The first gear on a toy-size motor: it drives a crown gear at right angles, 4.25:1. Take the motor's front face as datum. Its shaft is 2.0 mm, plain and round, and ends at 9.5 mm; a boss 6 mm across stands out 1.6 mm round it. The shaft's back end stands 1.2 mm out of the motor's tail.

The crown gear has 34 teeth, module 0.5, 20° pressure angle. Its axis crosses the shaft's line at 14.6 mm, and its teeth lie between 5.4 and 6.3 mm. The tooth roots are 2.75 mm from the shaft's centre line and the tips 1.7 mm. A smaller gear on the crown's axis begins at 11 mm.

Stall torque is 3.3 mN m, and on a full battery the speed reaches about 13,000 rpm, in grease. Pupils' kits arrive with it already fitted, so fitting has to be quick and need no measuring. 2,000 a year.

With 34 teeth opposite, 4.25:1 means 8 teeth. That is very few, so I shift the profile outward by 0.3 module, which thickens the roots. The tip radius is 2.6 mm and clears the crown's roots by 0.15 mm.

The shaft is plain, so grip alone has to carry the torque. I mould it in nylon, which stretches over the shaft where a brittle plastic would split. The bore is 1.94 mm on the 2.0 mm shaft. The root circle leaves 0.58 mm of wall round it. An ordinary moulding tolerance of ±0.05 mm could use up nearly all of the 0.06 mm grip, so the bore is held between 1.895 and 1.96 mm: the core pin is sized at the first shots, and the bore is gauged. At 1.96 mm, with the nylon relaxed to a modulus of 400 MPa, it presses on the shaft with 2.8 MPa. Over 5 mm of length, at a greasy friction of 0.1, that holds about 9 mN m against 3.3 at stall.

The teeth in mesh need less than 1 mm of face. The length of 6.5 mm is there for the grip, and for fitting: pressed against a flat anvil until the shaft's end is flush, the gear lands at 3.0 to 9.5 mm with no gauge. That covers the mesh, clears the motor's boss by 1.4 mm and stays 1.5 mm short of the small gear. The press must bear on the shaft's back end, not on the can, or it drives the rotor against the motor's rear cap. A tapered lead-in, 1.5 mm deep, starts the shaft straight. A collar, 5.5 mm across and 1 mm thick, faces the motor.

CAD program (OpenSCAD, mm):

```openscad
// Pinion. The collar at z = 0 faces the motor; the bore grips its 2 mm shaft. It is pressed against a flat anvil until the shaft's end is flush.

$fn = 96;

MODULE = 0.5;
PRESSURE_ANGLE = 20;
BACKLASH = 0.06;
PINION_TEETH = 8;
PINION_SHIFT = 0.3;
PINION_ROOT_R = 1.55;
PINION_TIP_R = 2.6;
PINION_L = 6.5;
PINION_COLLAR_L = 1;
PINION_GRIP = 0.06;
PINION_LEAD_L = 1.5;
CHAMFER = 0.3;
MOTOR_SHAFT_D = 2;

ARC_STEPS = 12;
eps = 0.01;

function polar(radius, degrees) = radius * [cos(degrees), sin(degrees)];

// The signed angle from u to v.
function turn(u, v) = atan2(cross(u, v), u * v);

// The arc from a through b to c, without its last point.
function arc(a, b, c) =
    let (
        p = b - a,
        q = c - a,
        centre = a + [q.y * (p * p) - p.y * (q * q), p.x * (q * q) - q.x * (p * p)] / (2 * cross(p, q)),
        start = atan2(a.y - centre.y, a.x - centre.x),
        sweep = turn(a - centre, b - centre) + turn(b - centre, c - centre)
    )
    [for (i = [0 : ARC_STEPS - 1]) centre + polar(norm(a - centre), start + sweep * i / ARC_STEPS)];

// The involute function, in radians, of an angle in degrees.
function involute(angle) = tan(angle) - angle * PI / 180;

// Half the angle, in degrees, that an involute tooth fills at this radius.
function half_tooth_angle(teeth, shift, radius, backlash = BACKLASH) =
    let (
        pitch_r = MODULE * teeth / 2,
        thickness = MODULE * (PI / 2 + 2 * shift * tan(PRESSURE_ANGLE)) - backlash,
        local = acos(min(1, pitch_r * cos(PRESSURE_ANGLE) / radius))
    )
    (thickness / (2 * pitch_r) + involute(PRESSURE_ANGLE) - involute(local)) * 180 / PI;

// Involute spur teeth with full round roots, the first one centred on +x.
module gear_outline(teeth, shift, root_r, tip_r, backlash = BACKLASH) {
    base_r = MODULE * teeth / 2 * cos(PRESSURE_ANGLE);
    mid_r = (base_r + tip_r) / 2;
    foot = half_tooth_angle(teeth, shift, base_r, backlash);
    middle = half_tooth_angle(teeth, shift, mid_r, backlash);
    tip = half_tooth_angle(teeth, shift, tip_r, backlash);
    step = 360 / teeth;

    polygon([
        for (k = [0 : teeth - 1])
            let (at = k * step)
            each concat(
                arc(polar(base_r, at - foot), polar(mid_r, at - middle), polar(tip_r, at - tip)),
                arc(polar(tip_r, at - tip), polar(tip_r, at), polar(tip_r, at + tip)),
                arc(polar(tip_r, at + tip), polar(mid_r, at + middle), polar(base_r, at + foot)),
                arc(polar(base_r, at + foot), polar(root_r, at + step / 2), polar(base_r, at + step - foot))
            )
    ]);
}

// The cone at the mouth of a bore that runs up from z = 0.
module lead_in(bore, depth = CHAMFER, wider = CHAMFER) {
    translate([0, 0, -eps])
        cylinder(h = depth + eps, r1 = bore / 2 + wider * (1 + eps / depth), r2 = bore / 2);
}

module pinion() {
    bore = MOTOR_SHAFT_D - PINION_GRIP;

    difference() {
        union() {
            linear_extrude(PINION_L)
                gear_outline(PINION_TEETH, PINION_SHIFT, PINION_ROOT_R, PINION_TIP_R);
            cylinder(h = PINION_COLLAR_L, r = PINION_TIP_R + 0.15);
        }
        translate([0, 0, -eps])
            cylinder(h = PINION_L + 2 * eps, d = bore);
        lead_in(bore, depth = PINION_LEAD_L);
    }
}

pinion();
```
